Four poles of a power switch stand side by side at a pitch of 126 mm, and each gets a front cover. 400 a year.

Datum: the centre of the pole's front face, which is 126 wide and 184 high. The face has 1° of draft from its middle to both sides, so its edges lie 1.1 mm further back.
- The contacts must stay visible through the pole's window, 78 wide and 70 high, in the middle.
- Top and bottom of the pole each have a catch, 23.4 wide and 0.8 high, with its ramp to the front. Its steep back lies 8.8 mm behind the face.
- Gas vents in top and bottom begin 19.9 mm behind the face and must stay open.
- Barriers 2 mm thick stand between the poles, above and below, from 3 mm behind the face.
- A clear guard hangs 14 mm in front.
- Flame-retardant, fitted without tools.

The catches call for a springy part, so I mould it in flame-retardant PC-ABS.

The front is a 3 mm plate, 125.6 x 190, which leaves 0.4 mm between neighbours. It stands 5 mm in front of the pole, 9 mm clear of the guard. A 2 mm thick frame round the 78 x 70 window reaches back to the middle of the pole's face. At the frame's upright sides the face's draft leaves a slit of 0.7 mm; but for that, the view is closed at its sides.

Two flaps, 3 mm thick, reach 12 mm past the pole's face, short of the vents at 19.9. Each has a window of 24 x 9 that drops over a catch with 0.2 mm of play behind it. They are 122 mm wide, so 4 mm stays free between neighbouring flaps for the 2 mm barriers.

The plate and window draw straight out of the mould with 1° of draft. Only the catch windows need slides. A band 104 mm high across the front is sunk by 0.5 mm.

The part in build123d (millimetres):

```python
"""Pole cover. z is out of the switch's front; z = 0 is the cover's outer face, 5 mm in front of the pole's face."""

from build123d import *

PLAY = 0.2
DRAFT = 1
LEAST_DRAFT = 0.5
THROUGH = (-2000, 2000)
LEFT, RIGHT, FRONT, BACK, DOWN, UP = (Vector(v) for v in ((-1, 0, 0), (1, 0, 0), (0, -1, 0), (0, 1, 0), (0, 0, -1), (0, 0, 1)))
SWITCH_FRONT, SWITCH_Y, BANK = 145, 285, 70
POLE = 126
BANK_Y = (SWITCH_Y - BANK, SWITCH_Y + BANK)
SHELL_Y = 65
SHELL_Z = 92
WINDOW = (78, 70)
COVER_Z, COVER_SKIRT, COVER_WALL, COVER_BAND, CATCH_Y, CATCH, CATCH_WINDOW = 95, 17, 3, (104, 0.5), 58, (24, 4, 0.8), 9
CUT = Mode.SUBTRACT


def about(half, middle=0):
    return middle - half, middle + half


def inset(size, by):
    return [v - 2 * by for v in size[:2]]


def block(x, y, z, mode=Mode.ADD):
    """A box between the given limits."""
    with Locations((min(x), min(y), min(z))):
        Box(abs(x[1] - x[0]), abs(y[1] - y[0]), abs(z[1] - z[0]), align=Align.MIN, mode=mode)


def pad(sketch, span, plane=Plane.XY, mode=Mode.ADD, taper=0):
    """Extrudes a sketch, laid on the plane, from the first height above it to the second."""
    body = extrude(sketch, abs(span[1] - span[0]), dir=UP, taper=taper, mode=Mode.PRIVATE)
    add(plane.offset(span[0]) * (body if span[1] > span[0] else body.mirror()), mode=mode)


def rectangles(points, size, radius=0):
    with BuildSketch() as s, Locations(*points):
        RectangleRounded(*size[:2], radius) if radius else Rectangle(*size[:2])
    return s.sketch


def root_fillet(height, radius, plane=Plane.XY):
    """Rounds the inside corners where walls, ribs and bosses rise from the face that lies at that height."""
    part_faces, roots = faces(), []
    for floor in part_faces.filter_by(plane).filter_by(lambda f: abs(plane.to_local_coords(f.center()).Z - height) < 0.01):
        walls = [f for f in part_faces if (f.center() - floor.center()).dot(floor.normal_at()) > radius]
        roots += set(floor.edges()) & {edge for wall in walls for edge in wall.edges()}
    fillet(roots, radius)


ORIGIN = [(0, 0)]


def skirts(width, inside, start):
    """The two flaps of a front cover that reach back over the switch."""
    pad(rectangles([(0, y) for y in about((COVER_Z + inside) / 2)], (width, COVER_Z - inside)), (-start, -COVER_SKIRT), taper=LEAST_DRAFT)


WINDOW_DEEP = BANK_Y[0] - SHELL_Y - SWITCH_FRONT
CATCH_BACK = SWITCH_FRONT - BANK_Y[0] + CATCH_Y - CATCH[1] / 2
CATCH_Z = (CATCH_BACK, CATCH_BACK + CATCH_WINDOW)

with BuildPart() as p:
    pad(rectangles(ORIGIN, (POLE - 2 * PLAY, 2 * COVER_Z)), (-COVER_WALL, 0), taper=DRAFT)
    chamfer(p.edges().group_by(Axis.Z)[-1], 0.8)
    skirts(POLE - 4, SHELL_Z, COVER_WALL)
    pad(rectangles(ORIGIN, inset(WINDOW, -2), 4), (-COVER_WALL, -WINDOW_DEEP), taper=DRAFT)
    root_fillet(-COVER_WALL, 0.8)
    pad(rectangles(ORIGIN, WINDOW, 2), (0, -WINDOW_DEEP), mode=CUT, taper=DRAFT)
    block(about(CATCH[0] / 2), THROUGH, CATCH_Z, CUT)
    block(THROUGH, about(COVER_BAND[0] / 2), (-COVER_BAND[1], 0), CUT)

result = p.part
```
